- Joins one terminal of a battery cell to the circuit board below it. Two in each pack, 40,000 a year.
- Datum: y = 0 at the terminal's face, y negative away from the cell; z up from the pack's underside.
- Terminal or lead to weld to: flat, 3.0 mm wide, from z = 9.3 to 12.3 mm.
- Board: z = 3.3 to 4.3 mm, with a plated slot 3.8 × 0.6 mm, round-ended, centred at y = −3.1 mm. Soldered from below.
- The cell can slide 0.2 mm along y and moves a few tenths of a millimetre in z on its foam.
- Current up to 0.925 A.
- The cover lies below, its top at z = 1.0 mm.

Two joints on parts that move against each other call for a lead that bends. I use nickel silver, 3.0 mm wide and 0.2 mm thick: it spot welds and solders well. Its resistance is about 0.29 × 10⁻⁶ × 0.0125 / (0.6 × 10⁻⁶) = 6 mΩ, so 0.925 A makes only 5 mW.

The shape is a Z. A leg lies flat on the terminal up to z = 12.3 mm, a level span at z = 6.8 mm crosses the 3.0 mm offset, and a tail drops through the slot. The span flexes when the cell moves up or down, and the upright part above the board when it slides. The tail ends 0.8 mm below the board for a solder fillet, 1.5 mm clear of the cover.

The blank is a plain rectangle, sheared from coil of its own width without scrap. Both bends have 0.3 mm inside radius, more than the thickness.

The model, in FreeCAD:

```python
"""Strip. A leg on the cell with its back at y = 0, a free span that gives when the cell moves, and a tail through the board."""

import FreeCAD as App
import Part
from FreeCAD import Vector

HEIGHT = 18.0
WALL = 1.2
ROOF = HEIGHT - WALL
BOARD_Z = 3.3
BOARD_T = 1.0
BOARD_TOP = BOARD_Z + BOARD_T
TERMINAL_W = 3.0
INSULATOR_T = 0.5
STRIP_W, STRIP_T, STRIP_R, STRIP_SPAN, STRIP_SPAN_Z, STRIP_TAIL = 3.0, 0.2, 0.3, 3.0, 6.8, 0.8
INSULATOR_TOP = BOARD_TOP + INSULATOR_T
CELL_Z = (INSULATOR_TOP + ROOF) / 2  # each face has room to swell by 0.7
STRIP_FOOT, STRIP_TOP = BOARD_Z - STRIP_TAIL, CELL_Z + TERMINAL_W / 2

leg, tail = -STRIP_T / 2, -STRIP_T / 2 - STRIP_SPAN
half = STRIP_T / 2
span_low, span_high = STRIP_SPAN_Z - half, STRIP_SPAN_Z + half


def edges_at(shape, *middles):
    return [e for e in shape.Edges if any(e.CenterOfMass.distanceToPoint(m) < 1e-4 for m in middles)]


profile = [
    (leg + half, STRIP_TOP),
    (leg + half, span_low),
    (tail + half, span_low),
    (tail + half, STRIP_FOOT),
    (tail - half, STRIP_FOOT),
    (tail - half, span_high),
    (leg - half, span_high),
    (leg - half, STRIP_TOP),
]
points = [Vector(-STRIP_W / 2, y, z) for y, z in profile]
result = Part.Face(Part.makePolygon(points + points[:1])).extrude(Vector(STRIP_W, 0, 0))

# outside of the bends
outside = edges_at(result, Vector(0, leg + half, span_low), Vector(0, tail - half, span_high))
result = result.makeFillet(STRIP_R + STRIP_T, outside)

# inside of the bends
inside = edges_at(result, Vector(0, leg - half, span_high), Vector(0, tail + half, span_low))
result = result.makeFillet(STRIP_R, inside)

Part.show(result)
```
